Design the seal between a robot arm's cast foot and the flat metal plate that closes it from below. The seat is a step round the foot's opening: 148 mm inside diameter, 156 mm outside, 1.4 mm deep, and open at its inner edge. The plate closes metal to metal over the step, so 1.4 mm is the height left for the seal.

It has to keep out dust and splashing water to IP54 indoors, between 5 and 45 °C. The plate is thin and held at only four points, so the seal mustn't push hard. Technicians take the plate off now and then and put it back. Yearly need: 800.

A thin plate held at four points would bow over a stiff rubber ring, so I choose soft closed-cell foam. Cut from 2 mm sheet and closed to 1.4 mm, it is squeezed by 0.6 / 2 = 30%, which leaves it room to follow small errors in seat and plate.

The ring runs from 148.4 to 155.6 mm in diameter. That is 3.6 mm of sealing width, with 0.2 mm free at each edge, so it drops into the step without being stretched or folded and doesn't overhang the opening.

It is die cut in one piece. A strip laid round the step would waste less sheet, but its butt joint would be a leak path.

The model, in OpenSCAD:

```openscad
// Bottom gasket.

$fn = 360;

FOAM = 2;
SOLE_R = 74;
REBATE = 4;
eps = 0.01;

difference() {
    cylinder(r = SOLE_R + REBATE - 0.2, h = FOAM);
    translate([0, 0, -eps])
        cylinder(r = SOLE_R + 0.2, h = FOAM + 2 * eps);
}
```
